Coins from two acceptors have to reach the cash box, through an opening in the machine's lower door. Design the piece that carries them.

The datum is the middle of the opening's lower edge, at the door's inner face. The opening is 200 mm wide. In front of the door are the two acceptor bodies, 26 to 66 mm to each side of the middle. Their undersides are 92 mm up, their rear faces 33 mm in front, and coins drop from their rear 60 mm. Behind the door, the cash housing's top lies 80 mm down. Its mouth is 156 mm wide and runs from 91 to 155 mm behind the datum.

The part travels with the door, so it must not dip into the housing. Coins may not jam or spill sideways. 400 a year, indoors.

A straight open channel does this with two folds, so I laser cut it from 1 mm DC01. It is welded to the door, resting on the opening's lower edge at mid-length.

It slopes at 35 degrees. The tangent is 0.70, well above the friction of a coin on painted steel, so coins keep sliding. With a length of 260 mm, it reaches 106 mm to each side of the door. The front end lies past the 93 mm where the last coins fall. The rear end is 16 mm inside the mouth's front edge and 5 mm above the housing, so it swings out with the door.

The width is 150 mm. That leaves 3 mm at each side of the mouth, and puts the side walls 8 mm outside the acceptor bodies, so they can rise past them. The walls are 25 mm high over all to hold bouncing coins. Both ends stay open, with no lip for a coin to stop on.

CAD program (FreeCAD, mm):

```python
"""Coin chute, drawn level. The origin is the middle of its underside, which rests on the datum; in the machine its +Y end points to the rear and is tipped down 35 degrees about X."""

import math
import FreeCAD as App
import Part
from FreeCAD import Vector

SHEET = 1
COIN_CHUTE = (150, 260, 25)

w, h, depth = COIN_CHUTE
t = SHEET
r = t  # inside bend radius
x1 = w / 2 - r - t  # where the flat ends and the bends start


def at(x, z):
    """A point of the profile, on the front end of the chute."""
    return Vector(x, -h / 2, z)


def line(a, b):
    return Part.LineSegment(at(*a), at(*b)).toShape()


def bend(side, radius):
    """A quarter arc from the flat up to the flange on one side, -1 or 1."""
    on = [
        at(side * (x1 + radius * math.sin(turn)), r + t - radius * math.cos(turn))
        for turn in (0, math.pi / 4, math.pi / 2)
    ]
    return Part.Arc(*on).toShape()


profile = Part.Wire([
    line((-x1, 0), (x1, 0)),
    bend(1, r + t),
    line((w / 2, r + t), (w / 2, depth)),
    line((w / 2, depth), (w / 2 - t, depth)),
    line((w / 2 - t, depth), (w / 2 - t, r + t)),
    bend(1, r),
    line((x1, t), (-x1, t)),
    bend(-1, r),
    line((-w / 2 + t, r + t), (-w / 2 + t, depth)),
    line((-w / 2 + t, depth), (-w / 2, depth)),
    line((-w / 2, depth), (-w / 2, r + t)),
    bend(-1, r + t),
])

result = Part.Face(profile).extrude(Vector(0, h, 0))
Part.show(result)
```
